A tile cutter's carriage has one slider on each of two parallel rails, with a lever pivoting between them. Design one part for both sides; 8,000 a year.

Datum: where the rail's axis crosses the pivot's axis.
- Rail 25 mm; two bronze bushes, 25 x 32 x 25 mm long; a 4 mm wiper ring outside each.
- The pivot is a tube, 30 mm outside and 24 mm inside. The lever's 42 mm end face turns 23 mm from the rail's axis.
- The lever's stop finger pushes up with 2.5 kN, 33 mm behind the pivot, from 16.5 mm inboard on, and 19 mm below the axis. A second lever part touches lightly at the same height ahead of the pivot.
- At most 140 mm long.

The rails are never quite parallel, and the carriage must not bind. Abrasive dust is everywhere.

The stop finger is the heaviest load. Its 2.5 kN at 33 mm tips the slider with 82 N·m. In a body 118 mm long the bush centres are 85 mm apart, so the tipping puts 970 N on each bush, or about 1.6 MPa over 25 x 25 mm, which is light for bronze.

The body is an A380 die casting, powder coated. One 32 mm bore runs right through, so both bush seats are in line, and the wipers fit in its ends.

Toward the lever a turned spigot, 23.94 mm across and 22 mm long, enters the tube with 0.06 mm of play. The slider can turn and shift on it, and so follows its own rail. The boss face behind the spigot leaves the lever 0.15 mm.

Two anvils with undersides 19 mm below the axis stand ahead of and behind the pivot. Being symmetrical, the same casting fits either rail. An oval window in the outer side opens into the bore between the bushes. Dust can get in there past the wipers, so that needs a trial.

CAD program (FreeCAD, mm):

```python
"""Slider."""

import math
import FreeCAD as App
import Part
from FreeCAD import Vector

DRAFT, FLOOR_R = 1.5, 0.6
RAIL_Y = 66
SLIDER_L = 118
SLIDER_R = 22.5
SLIDER_END_R = 20
SLIDER_FACE = 19.8
WINDOW = (36, 13)
BUSH_D = 32
SPIGOT_D, SPIGOT_L, SPIGOT_PLAY = 24, 22, 0.06  # each slider floats in the shaft, and so lines up on its own rail
BARREL_R = 21
BARREL_L = 82
FLANGE_T = 2
END_PLAY = 0.3
BOSS_Y = RAIL_Y - (BARREL_L + END_PLAY) / 2 - FLANGE_T
ANVIL_Z = -19
ANVIL_Y = 22

X, Y, Z = Vector(1, 0, 0), Vector(0, 1, 0), Vector(0, 0, 1)


def outline(points, y):
    """A polygon with round corners, across the y axis; the third number of a point is its corner's radius."""
    corners = [Vector(x, y, z) for x, z, r in points]
    arcs = []
    for i, (x, z, r) in enumerate(points):
        corner = corners[i]
        back = (corners[i - 1] - corner).normalize()
        ahead = (corners[(i + 1) % len(corners)] - corner).normalize()
        half_angle = back.getAngle(ahead) / 2
        reach = r / math.tan(half_angle)
        middle = (back + ahead).normalize() * (r / math.sin(half_angle) - r)
        arcs.append(Part.Arc(corner + back * reach, corner + middle, corner + ahead * reach))

    edges = []
    for arc, following in zip(arcs, arcs[1:] + arcs[:1]):
        edges.append(arc.toShape())
        edges.append(Part.LineSegment(arc.EndPoint, following.StartPoint).toShape())
    return Part.Wire(edges)


def inset(length, taper):
    """How far a drafted wall leans in over a length."""
    return length * math.tan(math.radians(taper))


def round_floor(core):
    """Rounds the edges of a core's lowest face in y."""
    floor = min(core.Faces, key=lambda face: face.CenterOfMass.y)
    return core.makeFillet(FLOOR_R, floor.Edges)


SLIDER_STOCK = 0.4
SLIDER_PEAK = 24.5


def slider_casting():
    """Its x is the rail's axis, and its spigot points to the lever."""
    start, end = Vector(-SLIDER_L / 2, SLIDER_END_R, 0), Vector(SLIDER_L / 2, SLIDER_END_R, 0)
    crown = Part.Arc(start, Vector(0, SLIDER_R, 0), end).toShape()
    sides = Part.makePolygon([end, Vector(SLIDER_L / 2, 0, 0), Vector(-SLIDER_L / 2, 0, 0), start])
    slider = Part.Face(Part.Wire([crown] + sides.Edges)).revolve(Vector(), X, 360)
    slider = slider.makeFillet(2, [edge for edge in slider.Edges if edge.isClosed()])

    cheek = []
    for y, side, peak in ((-10, 15, 19), (0, 19, SLIDER_PEAK), (SLIDER_FACE, 9.5, 17)):
        half = [(30, side - 4, 3), (14, side, 30), (0, peak, 3), (-14, side, 30), (-30, side - 4, 3)]
        cheek.append(outline(half + [(x, -z, r) for x, z, r in reversed(half)], -y))
    slider = slider.fuse(Part.makeLoft(cheek, True, True))

    # flat face for the window, and land for the gate
    slider = slider.common(
        Part.makeBox(SLIDER_L + 10, 60, 60, Vector(-(SLIDER_L + 10) / 2, -SLIDER_FACE, -SLIDER_R - 0.05))
    )

    boss_l = BOSS_Y + SLIDER_STOCK
    boss = Part.makeCone(BARREL_R + 1, BARREL_R + 1 - inset(boss_l, 3), boss_l, Vector(), Y)
    slider = slider.fuse(boss)

    # anvils
    sections = []
    for y in (0, ANVIL_Y):
        d = inset(y, DRAFT)
        x1, x2 = 17 + d, 42 - d
        z1, z2 = ANVIL_Z + d, ANVIL_Z + 6.5 - d
        sections.append(outline([(x1, z1, 2 - d), (x2, z1, 2 - d), (x2, z2, 2 - d), (x1, z2, 2 - d)], y))
    anvil = Part.makeLoft(sections, True, True)
    slider = slider.fuse(anvil).fuse(anvil.mirror(Vector(), X))

    # hollow spigot
    r = (SPIGOT_D + 1.5) / 2
    spigot = Part.makeCone(r, r - inset(SPIGOT_L, 1), SPIGOT_L, Vector(0, BOSS_Y, 0), Y)
    r, depth = (SPIGOT_D - 6) / 2, SPIGOT_L + 4
    core = Part.makeCone(r, r - inset(depth, 1.5), depth, Vector(0, BOSS_Y + SPIGOT_L, 0), -Y)
    slider = slider.fuse(spigot).cut(round_floor(core))

    # arc-shaped pockets, 90 degrees long with round ends
    sections = []
    for depth in (0, 9.5):
        y = BOSS_Y + SLIDER_STOCK - depth
        d = inset(depth, 2.5)
        r_out, r_in = 17.5 + 3.6 / 2 - d, 17.5 - 3.6 / 2 + d
        a, b = r_out * math.sqrt(0.5), r_in * math.sqrt(0.5)
        arcs = [
            Part.Arc(Vector(a, y, a), Vector(0, y, r_out), Vector(-a, y, a)),
            Part.Arc(Vector(-a, y, a), Vector(-a, y, b), Vector(-b, y, b)),
            Part.Arc(Vector(-b, y, b), Vector(0, y, r_in), Vector(b, y, b)),
            Part.Arc(Vector(b, y, b), Vector(a, y, b), Vector(a, y, a)),
        ]
        sections.append(Part.Wire([arc.toShape() for arc in arcs]))
    pocket = round_floor(Part.makeLoft(sections, True, True))
    slider = slider.cut(pocket).cut(pocket.mirror(Vector(), Z))

    sections = []
    for y, rx, rz in (
        (-SLIDER_FACE, WINDOW[0] / 2, WINDOW[1] / 2),
        (-10, WINDOW[0] / 2 - 2, WINDOW[1] / 2 - 1),
    ):
        ellipse = Part.Ellipse(Vector(rx, y, 0), Vector(0, y, rz), Vector(0, y, 0))
        sections.append(Part.Wire([ellipse.toShape()]))
    window = Part.makeLoft(sections, True, True)
    return slider.cut(window)


bore = Part.makeCylinder(BUSH_D / 2, SLIDER_L, Vector(-SLIDER_L / 2, 0, 0), X)

r, top = (SPIGOT_D - SPIGOT_PLAY) / 2, BOSS_Y + SPIGOT_L
profile = [(r, BOSS_Y), (30, BOSS_Y), (30, top), (SPIGOT_D / 2 - 0.5, top), (r, top - 1.5), (r, BOSS_Y)]
turning = Part.Face(Part.makePolygon([Vector(x, y, 0) for x, y in profile])).revolve(Vector(), Y, 360)

result = slider_casting().cut(bore).cut(turning).removeSplitter()
Part.show(result)
```
